Design the foot that presses sheet and bar down beside the cut on a bench shear, and that the user also grips to screw it up and down. It sits on the lower end of a vertical 12 mm stem that has a knurled 8 mm spigot, 8 mm long once riveted over. The stem's axis is 42 mm in front of the plane in which the upper blade moves, and the foot must stay clear of that. The closer to the cut it presses, the less the work tips up. Force is about 1.3 kN. Its underside has to lie flat on the work. It is used with oily gloves in unheated shops, and we make 3,000 a year.

One round piece can be both foot and hand wheel, and it works in any position as it turns. A diameter of 66 mm brings its rim to 9 mm from the cut and leaves that as clearance to the blade. It also gives the fingers a 33 mm radius to turn by. The rim's land between its chamfers is only 6 mm high, and oily gloves would slip on it in smooth chrome. So it has a coarse straight knurl of 1.6 mm pitch and 0.6 mm depth, rolled on the lathe ahead of plating. Rolling raises the metal between the grooves, so the rim is first turned to about 65.5 mm to finish at 66 mm. The chamfers go deeper than the grooves and keep the knurl off the sheet.

It is 8 mm thick, the length of the riveted spigot, and turned from S235 bar. The force is small and the steel needs no hardening. Both edges of the rim are chamfered 1 mm so that they do not mark the sheet.

The hole is 8 mm, countersunk at 90° to 11 mm on the underside. The spigot is riveted into that countersink, so the foot stays flat. The countersink takes 32 mm³ of metal beyond the hole, so the spigot starts about 0.63 mm longer than the foot is thick. Its knurl bites into the hole and makes the stem turn with the foot. The stem's shoulder bears on the top face and passes on the pressing force. Chrome plating protects it against damp and wear.

The part in FreeCAD (millimetres):

```python
"""Disc."""

import FreeCAD as App
import Part
from FreeCAD import Vector

END_CHAMFER = 1
DISC_D, DISC_T, RIVET_D, RIVET_HEAD = 66, 8, 8, 11
KNURL_RIDGES, KNURL_DEPTH = 130, 0.6  # 1.6 mm pitch, rolled before plating

Z_AXIS = Vector(0, 0, 1)
bottom = Vector(0, 0, -DISC_T)

disc = Part.makeCylinder(DISC_D / 2, DISC_T, bottom)
rims = [e for e in disc.Edges if isinstance(e.Curve, Part.Circle)]
disc = disc.makeChamfer(END_CHAMFER, rims)

# 90 degree countersink, as deep as its radius
rivet_hole = Part.makeCylinder(RIVET_D / 2, DISC_T, bottom)
countersink = Part.makeCone(RIVET_HEAD / 2, 0, RIVET_HEAD / 2, bottom)
disc = disc.cut(rivet_hole).cut(countersink)

# Straight grooves round the rim, for grip; they run out in the chamfers
r = DISC_D / 2
groove = Part.Face(
    Part.makePolygon(
        [
            Vector(r + KNURL_DEPTH, 0, 0),
            Vector(r, KNURL_DEPTH, 0),
            Vector(r - KNURL_DEPTH, 0, 0),
            Vector(r, -KNURL_DEPTH, 0),
            Vector(r + KNURL_DEPTH, 0, 0),
        ]
    )
).extrude(bottom)
grooves = [
    groove.rotated(Vector(0, 0, 0), Z_AXIS, i * 360 / KNURL_RIDGES)
    for i in range(KNURL_RIDGES)
]

# The first groove is cut over the cylinder's seam, then all turn by half a pitch
result = disc.cut(grooves).rotated(Vector(0, 0, 0), Z_AXIS, 180 / KNURL_RIDGES)
Part.show(result)
```
